In a robot's fork, a small servo motor drives the wrist by a toothed belt. This part holds the motor and lets the belt be tightened. Datum: the motor's axis in its normal place, x toward the wrist.

- Motor: 25 mm square, up to 86 mm long and 0.27 kg, 20 mm pilot, M3 threads on a 28 mm circle at 45° and 225°.
- Fork: a flat floor with M4 threads at (26, ±8), in a recess from x = −15 to 38 and from y = −40.5 to 14.5, with 3.2 mm corner radii. Up to x = 17.7 the floor is cut away over the recess's full width, so that the motor can pass through.
- The other drive's motor stands in the same recess, from y = −38.5 to −13.5.
- The motor must move 1.5 mm away from the wrist to tension the belt, and 4 mm toward it to free the belt.
- The belt's working pull is up to 40 N, 9 mm out from the fork's floor.
- Each robot has two such drives, so 800 are needed a year.

The part has to slide flat, clamp, and carry the motor beyond the floor's edge. A plain plate does it: 2 mm DC01, cut by laser, tumbled and zinc-plated. The belt's pull, 8 mm from the plate's middle, and the motor's weight, about 44 mm from it, bend the plate by 0.32 + 0.12 = 0.44 N m. Where the slots leave 18.2 mm of its width, that is 36 MPa. Even if the 7 mm beside the pilot hole bore it all, they would have 94 MPa; DC01 yields at 140 MPa or more.

Two slots, 4.5 mm wide with 5.5 mm between their end centres, give the 1.5 + 4 mm of travel. They run toward the wrist, 16 mm apart. Side by side, with one screw in each, they don't stop the plate from turning while the screws are loose, so the fitter holds it square until they are tight. A slight turn leaves the motor's shaft parallel to the driven one, and the belt still runs true, but half a degree brings the plate against the other motor, so the fitter checks for a gap there once the screws are tight. Two M4 screws clamp far harder than the 40 N pull.

A 20.2 mm hole centres the motor on its pilot, and two 3.4 mm holes take its screws. The tightest webs are 2.2 mm between pilot and screw hole, and 1.6 mm from screw hole to edge.

The outline runs from −13.2 to 33 mm along the slots and from −13.2 to 14 mm across. At the ends of its travel its edges stay 0.3 mm and 1 mm clear of the recess; at its sides it has 0.5 mm to the recess and 0.3 mm to the other motor. Its corner radii are 3 mm. With 2 mm, at full tension travel the corner at (−13.2, 14) would have only 0.06 mm to the milled corner, less than the 0.25 mm that the screws leave it to shift sideways; 3 mm gives 0.3 mm there too.

The model, in CadQuery:

```python
"""Motor plate."""

import cadquery as cq

CLEAR = {2.5: 2.9, 3: 3.4, 4: 4.5}
MOTOR_PILOT = 20
MOTOR_PCD = 28
MOTOR_PLATE_T, MOTOR_SLOTS, MOTOR_TRAVEL = 2, ((26, -8), (26, 8)), (-1.5, 4)  # toward the wrist, 3.7 frees the belt


def window(x0, x1, y0, y1, radius, t):
    return (
        cq.Workplane("XY")
        .box(x1 - x0, y1 - y0, t, centered=False)
        .edges("|Z")
        .fillet(radius)
        .translate((x0, y0, 0))
    )


def make_motor_plate():
    """Slides along the forearm in its slots to tension the belt."""
    holes = (
        cq.Workplane("XY")
        .circle((MOTOR_PILOT + 0.2) / 2)
        .polarArray(MOTOR_PCD / 2, 45, 360, 2)
        .circle(CLEAR[3] / 2)
        .pushPoints([(x - sum(MOTOR_TRAVEL) / 2, y) for x, y in MOTOR_SLOTS])
        .slot2D(MOTOR_TRAVEL[1] - MOTOR_TRAVEL[0] + CLEAR[4], CLEAR[4])
        .extrude(MOTOR_PLATE_T)
    )
    return window(-13.2, 33, -13.2, 14, 3, MOTOR_PLATE_T).cut(holes)  # the radius clears the recess's milled corner


result = make_motor_plate()
```
